Keeps dust and fingers off the open top of a model tank's gear train. One cover per gearbox, left and right, 2,000 a year; one design for both is preferred. Positions (aft, up) in mm from the output axis.

- The gears run between two plates 25 apart.
- Wheels, by tip radius: 14 at (0,0), (18.2,7.3) and (36.3,14.7); 16.2 at (54.5,22.0).
- The motor's pinion, 4.8 tip radius, is at (74.1,22.4) on the right gearbox and at (53.8,2.4) on the left.
- On the right gearbox the head of a motor screw, 4.8 across and 1.4 high, stands on the inner plate's gear side at (74.0,30.9).
- Round 6 mm posts join the plates at (-4.5,19) and (85.5,8.2).
- The owner lifts the cover straight up by hand to grease the gears, and pushes it back, without tools. It must not rattle off on rough ground.
- Greasy inside; no load but handling.

Lifting off without tools suggests something springy, so the cover is ABS with its clips moulded in. Each clip is an eye round a 6 mm post, open below: the mouth is 6.2 mm wide and narrows to a 5.3 mm throat that must spread to pass the post. The clips are only 8 mm long in the middle, which keeps the pull down to an estimated 13 N each, to be tested.

The hood is a band 1.5 mm thick that follows the train. Over the largest wheel its outside radius is 18.4 mm, which leaves 0.7 mm above the teeth. A rear hump covers the right gearbox's pinion. On the left the pinion lies under the wheels, so the same cover fits there too.

The output wheel reaches 14 mm ahead of its axis and the front post only 7.5 mm, so a hood that ended at the post would leave 6.5 mm of the wheel open from above to dust and fingers. The hood therefore runs on over that post at full width, as a level lip 1.5 mm thick that ends 15 mm ahead of the axis. The lip stands on the hood behind the eye and passes 1 mm above it. The clip opens mostly by bending its front arm, which runs from the hood over the top of the post; a lip joined to it there would make the clip about five times as stiff and overstrain the ABS.

It is 24.8 mm wide between plates 25 mm apart. I part the mould through the middle, so both halves draw sideways with 0.6 degrees of draft, and the cover is symmetrical. A 10 x 16 mm tab behind the rear hump gives a finger something to lift.

The model, in CadQuery:

```python
"""Gear cover. A hood over the train. It lies between the plates and clips on two spacers, so that it lifts off for greasing."""

import math
import cadquery as cq

LEFT, RIGHT = -1, 1
DRAFT = 2  # on the lifting tab
MODULE = 0.7
PINION_TEETH = 18
WHEEL_TEETH = 38
GEAR_CENTRES = MODULE * (PINION_TEETH + WHEEL_TEETH) / 2
TRAIN_ANGLE, MOTOR_ANGLE = 22, {LEFT: 268, RIGHT: 1}
BOX_GAP = 25
SPACER_D, SPACERS = 6, ((-4.5, 19), (32, -4.3), (85.5, 8.2))  # from the output shaft
COVER_R, COVER_FIRST_R, COVER_T, COVER_PINION_R, COVER_EYE_R, COVER_DRAFT = 17.2, 18.4, 1.5, 12.8, 4.6, 0.6
COVER_VALLEY_R, COVER_VALLEYS = 4, (48, 142)  # before and behind its crown
COVER_THROAT, COVER_MOUTH, COVER_CLIP = 5.3, 7, 8  # of its two clips, which let go at about 13 N each; the mouth's width is taken 0.1 below the eye
COVER_TAB = (10, 2, 16)  # a finger lifts it here
COVER_LIP_END, COVER_LIP_GAP, COVER_LIP_FOOT, COVER_LIP_R = -15, 1, (4.2, 22.7), 2  # over the front of the output wheel; it stands in the hood and clears the eye, so that the clip can open


def polar(radius, angle, centre=(0, 0)):
    return centre[0] + radius * math.cos(math.radians(angle)), centre[1] + radius * math.sin(math.radians(angle))


def wrap(circles):
    """The arcs of a taut band that runs anticlockwise round circles (x, y, radius), a negative radius lying outside it: (circle, heading in, turn)."""
    headings = []
    for (x0, y0, r0), (x1, y1, r1) in zip(circles, circles[1:] + circles[:1]):
        headings.append(math.atan2(y1 - y0, x1 - x0) + math.asin((r0 - r1) / math.hypot(x1 - x0, y1 - y0)))
    arcs = []
    for circle, into, out in zip(circles, headings[-1:] + headings, headings):
        way = math.copysign(1, circle[2])
        arcs.append((circle, into, way * (way * (out - into) % math.tau)))
    return arcs


def on_arc(circle, heading):
    x, y, r = circle
    return x + r * math.sin(heading), y - r * math.cos(heading)


def band_outline(circles, level):
    arcs = [[on_arc(circle, into + turn * f) for f in (0, 0.5, 1)] for circle, into, turn in wrap(circles)]
    outline = cq.Workplane("XY", origin=(0, 0, level)).moveTo(*arcs[0][0])
    for arc, following in zip(arcs, arcs[1:] + arcs[:1]):
        outline = outline.threePointArc(arc[1], arc[2]).lineTo(*following[0])
    return outline.close().val()


def gear_centre(k):
    """0 is the output shaft, 3 the shaft next to the motor."""
    return polar(k * GEAR_CENTRES, TRAIN_ANGLE)


def motor_centre(side):
    return polar(GEAR_CENTRES, MOTOR_ANGLE[side], gear_centre(3))


def cover_humps():
    """The upper outline of cover and plates, over the motor's pinion and the first two wheels."""
    behind, before = (polar(COVER_FIRST_R + COVER_VALLEY_R + 0.2, angle, gear_centre(3)) for angle in COVER_VALLEYS)
    return [(*motor_centre(RIGHT), COVER_PINION_R), (*behind, -COVER_VALLEY_R), (*gear_centre(3), COVER_FIRST_R), (*before, -COVER_VALLEY_R), (*gear_centre(2), COVER_R)]


def at_clips(shape):
    return cq.Workplane("XY").pushPoints([front, rear]).eachpoint(lambda loc: shape.moved(loc))


(front, _, rear), humps = SPACERS, cover_humps()
ends = [polar(COVER_EYE_R - 0.9, angle, at) for at, angle in ((rear, 95), (front, 30))]
half = BOX_GAP / 2 - 0.1
thinner = half * math.tan(math.radians(COVER_DRAFT))
band = [(*ends[0], COVER_T / 2), *humps, (*ends[1], COVER_T / 2), *[(x, y, COVER_T - r) for x, y, r in reversed(humps)]]
lip_top = front[1] + COVER_EYE_R + COVER_LIP_GAP + COVER_T
bend = COVER_LIP_FOOT[0] + COVER_T / 2 - COVER_LIP_R, lip_top - COVER_LIP_R
lip = [(*COVER_LIP_FOOT, COVER_T / 2), (*bend, COVER_LIP_R), (COVER_LIP_END + COVER_T / 2, lip_top - COVER_T / 2, COVER_T / 2), (*bend, COVER_T - COVER_LIP_R)]
hood, front_lip = (
    cq.Solid.makeLoft([band_outline(circles, 0), band_outline([(x, y, r - thinner) for x, y, r in circles], half)], True)
    for circles in (band, lip)
)

eye = cq.Solid.makeCone(COVER_EYE_R, COVER_EYE_R - 0.05, COVER_CLIP / 2)
bore = cq.Solid.makeCone(SPACER_D / 2 + 0.05, SPACER_D / 2 + 0.2, half)

tab = (
    cq.Workplane("XY")
    .center(*polar(COVER_PINION_R + (COVER_TAB[0] - COVER_T) / 2, 0, motor_centre(RIGHT)))
    .placeSketch(cq.Sketch().rect(*COVER_TAB[:2]).vertices().fillet(0.6))
    .extrude(COVER_TAB[2] / 2, taper=DRAFT)
)

side = [(COVER_THROAT / 2, 0), (COVER_THROAT / 2, -1.9), (COVER_MOUTH / 2, -COVER_EYE_R - 0.1)]
mouth_outline = cq.Wire.makePolygon([cq.Vector(x, y, 0) for x, y in [(-x, y) for x, y in side] + side[::-1]], close=True)
mouth_rim = mouth_outline.offset2D(thinner, "intersection")[0].moved(cq.Location((0, 0, half)))
mouth = cq.Solid.makeLoft([mouth_outline, mouth_rim])

cover = (
    cq.Workplane(obj=hood)
    .union(cq.Workplane(obj=front_lip))
    .union(at_clips(eye))
    .cut(at_clips(bore))
    .union(tab)
    .cut(at_clips(mouth))
    .mirror("XY", union=True)
)

result = cover
```
